When the manipulator folds, its forearm lies beside the upper arm. This part carries the forearm out to starboard from the elbow's output face, which is the datum.

- Output: a centring spigot of 23.94 mm, 3 mm high; six M6 threads and three Ø8 dowels, 10 mm proud, on a 40 mm circle.
- Forearm plate: 12 mm thick, a 24 mm bore, and holes for six M6 screws and three Ø8 dowels on the same circle. The forearm's axis lies 28 mm beyond it.
- The upper arm's axis lies 12 mm to port of the datum. Beside the folded wrist, the upper arm reaches 44 mm to starboard of that axis. A connector there stands 80 mm inboard of the forearm's axis.

A hose with a 7/16-20 fitting comes in from the side. Its cores are spliced inside to three 5 mm leads, which leave through the outer end. Peak torque is 229 N m. Sea water; 12 a year.

Length comes first. The connector must clear the upper arm, so 12 + L + 12 + 28 − 80 has to exceed 44, and L must be over 72 mm. At 77 mm about 5 mm remains.

The hub is a 60 mm bar of 6061-T6, turned at both ends and drilled. Six long M6 screws pass right through it and clamp plate, hub and output together. The dowels carry the torque: 229 / (3 × 0.02) = 3.8 kN each, which bears on the aluminium with 48 MPa over 10 mm. They slip into the inner end. In the outer end, turned by 60°, their holes are reamed for a press fit.

The inner end has a 24 mm recess, the outer end a matching spigot. The 16.5 mm bore takes three leads side by side, and is filled with resin round the splices. The hose's port enters it 48 mm from the datum, between two screws, with 1.1 mm of metal to each.

The part in build123d (millimetres):

```python
"""Elbow hub. Sets the forearm off to starboard of the upper arm. The hose's cores are spliced to three leads in its bore.
The elbow's output face is z = 0, and the hub runs to starboard along -z. The names STARBOARD and AFT below stand only for -x and y of this drawing."""

import math
from dataclasses import dataclass
from build123d import *

def sin(degrees):
    return math.sin(math.radians(degrees))


def cos(degrees):
    return math.cos(math.radians(degrees))


def tan(degrees):
    return math.tan(math.radians(degrees))


def polar(radius, degrees, centre=(0, 0)):
    return centre[0] + radius * cos(degrees), centre[1] + radius * sin(degrees)


STARBOARD = (-1, 0, 0)
AFT = (0, 1, 0)
UP = (0, 0, 1)
DOWN = (0, 0, -1)
CLEAR = {2: 2.4, 2.5: 2.9, 3: 3.4, 4: 4.5, 5: 5.5, 6: 6.6, 8: 9, 10: 11}
PORT_THREAD = 11.11  # 7/16-20 UNF, the bulkhead connectors' thread
LEAD_IN = 0.5
SLIP = 0.03  # a spigot's radius under its bore's
TIGHT = 0.01  # a pressed shaft's radius over its hole's
DOWEL_ROOM = 1.5  # under a dowel in a blind hole


@dataclass(frozen=True)
class Joint:
    name: str
    outer: float
    bore: float
    rim_bolts: float  # radius of the cap's and the mount's screws
    rim_screw: int
    shaft: float
    seal: tuple  # outside radius, width
    pilot: float
    link_pilot: float
    link_bolts: tuple  # count, radius
    link_screw: int
    link_dowels: tuple  # count, size, length
    split: float  # where the cross roller's rings meet
    spigot: float
    ring_bolts: tuple
    flex_bolts: tuple
    flex_screw: int  # as many dowels of this size stand between the screws
    flex_dowel: float  # length
    flex_pilot: float
    cup: float
    stack_bolts: tuple
    stack_dowel: tuple  # size, length
    screw: int  # of ring and stack
    stator: float
    air_gap: float
    bearing: str
    brake: tuple  # radii of case, disc and screws
    brake_screw: float
    slot: tuple  # for the wires, in the motor plate: floor's radius, width
    nose: float  # the stations along z
    gland: float
    face: float
    wall: float
    roller: float
    spline: float
    frame: float
    plate: float
    back: float
    mouth: float
    end: float
    port: float

    @property
    def core(self):
        """The motor frame's radius: the leads run outside it."""
        return self.bore - 2.2

    @property
    def tail(self):
        """The motor's rear bearing."""
        return self.plate - 2.5

    @property
    def brake_seat(self):
        return self.plate + 4

    @property
    def encoder(self):
        return self.brake_seat + BRAKE_H


BRAKE_H = 14
BIG = Joint(
    "Big", outer=62, bore=47.5, rim_bolts=54, rim_screw=5, shaft=27.5, seal=(34, 7), pilot=38, link_pilot=12, link_bolts=(6, 20), link_screw=6, link_dowels=(3, 8, 20),
    split=32, spigot=17.5, ring_bolts=(12, 23.2), flex_bolts=(6, 13.5), flex_screw=5, flex_dowel=14, flex_pilot=8, cup=31, stack_bolts=(12, 41.5), stack_dowel=(5, 50), screw=4,
    stator=38, air_gap=24, bearing="6802", brake=(28, 21, 25), brake_screw=3, slot=(31, 10),
    nose=3, gland=8, face=14, wall=28, roller=43, spline=63, frame=73, plate=102, back=110, mouth=124, end=134, port=108,
)
ELBOW_HUB, ELBOW_HUB_R, ELBOW_HUB_PORT, ELBOW_HUB_BORE, FOREARM_CLOCK = 77, 30, 48, 8.25, 60


def arc(a, b, radius):
    """The short arc from a to b; it turns left if the radius is positive."""
    chord = b - a
    sag = abs(radius) - math.sqrt(max(radius**2 - chord.length**2 / 4, 0))
    return Edge.make_three_point_arc(a, (a + b) / 2 + Vector(chord.Y, -chord.X).normalized() * math.copysign(sag, radius), b)


def outline(points, plane=Plane.XY):
    """A face through points (u, v); (u, v, radius) is reached on an arc."""
    edges = []
    for a, b in zip(points[-1:] + points[:-1], points):
        p, q = Vector(*a[:2]), Vector(*b[:2])
        if (q - p).length > 1e-6:
            edges.append(arc(p, q, b[2]) if len(b) > 2 else Edge.make_line(p, q))
    face = Face(Wire(edges))
    return plane * (face if face.normal_at().Z > 0 else -face)


class Sharp(tuple):
    """A corner that gets no lead-in."""


def turned(points, lead_in=LEAD_IN):
    """The half section (r, z) of a turned piece, with a lead-in on each square outside corner."""
    ring = list(zip(points[-1:] + points[:-1], points, points[1:] + points[:1]))
    hand = math.copysign(1, sum(a[0] * b[1] - b[0] * a[1] for a, b, _ in ring))
    broken = []
    for before, corner, after in ring:
        c = Vector(*corner[:2])
        a, b = Vector(*before[:2]) - c, Vector(*after[:2]) - c
        square = len(corner) == len(after) == 2 and abs(a.dot(b)) < 1e-6 and hand * b.cross(a).Z > 0
        if lead_in and square and corner[0] > 0 and not isinstance(corner, Sharp) and min(a.length, b.length) >= 2.9 * lead_in:
            broken += [tuple(c + way.normalized() * lead_in)[:2] for way in (a, b)]
        else:
            broken.append(corner)
    return outline(broken, Plane.XZ)


def spot(point, way=UP, across=None):
    """A place on a face: its z points out of the work."""
    return Plane(tuple(point), x_dir=across and tuple(across), z_dir=tuple(way)).location


def spots(points, z=0, way=UP):
    return [spot((*p, z), way) for p in points]


def bolt_circle(count, radius, z, way=UP, first=0):
    return spots([polar(radius, first + 360 * k / count) for k in range(count)], z, way)


def cut(places, profile):
    tool = Solid.revolve(outline(profile, Plane.XZ), 360, Axis.Z)
    add([place * tool for place in places], mode=Mode.SUBTRACT)


def drill(places, diameter, depth, above=0):
    cut(places, [(0, above), (diameter / 2, above), (diameter / 2, -depth), (0, -depth)])


def blind_holes(places, diameter, depth):
    cut(places, [(0, 0), (diameter / 2, 0), (diameter / 2, -depth), (0, -depth - diameter / 2 / tan(59))])


def tight(size):
    """The reamed hole that a dowel is pressed into."""
    return size - 2 * TIGHT


def close(size):
    """The reamed hole that slips over a dowel."""
    return size + SLIP


def dowel_holes(places, diameter, depth):
    blind_holes(places, diameter, depth + DOWEL_ROOM)


def link_screws(j, z, way=DOWN):
    return bolt_circle(*j.link_bolts, z, way, 180 / j.link_bolts[0])


def link_dowels(j, z, way=DOWN):
    """They carry the torque, and stand half in the shaft and half in the link."""
    return bolt_circle(j.link_dowels[0], j.link_bolts[1], z, way)


def forearm_dowels():
    """In the hub's outer end, turned against those in its inner end."""
    return [Rot(0, 0, FOREARM_CLOCK) * place for place in link_dowels(BIG, -ELBOW_HUB)]


def hub_port(depth):
    return spot((depth - ELBOW_HUB_R, 0, -ELBOW_HUB_PORT), STARBOARD, AFT)


j, length, (_, dowel, dowel_length) = BIG, ELBOW_HUB, BIG.link_dowels
with BuildPart() as hub:
    revolve(turned([(j.link_pilot, 0), (ELBOW_HUB_R, 0), (ELBOW_HUB_R, -length), (j.link_pilot - SLIP, -length), (j.link_pilot - SLIP, -length - 3), (ELBOW_HUB_BORE, -length - 3), (ELBOW_HUB_BORE, -4), (j.link_pilot, -4)]), Axis.Z)
    drill(link_screws(j, 0, UP), CLEAR[6], length)
    dowel_holes(link_dowels(j, 0, UP), close(dowel), dowel_length / 2)
    dowel_holes(forearm_dowels(), tight(dowel), dowel_length / 2)
    drill([hub_port(0)], 19, 2, 1)
    drill([hub_port(2)], PORT_THREAD, 22)

result = hub.part
```
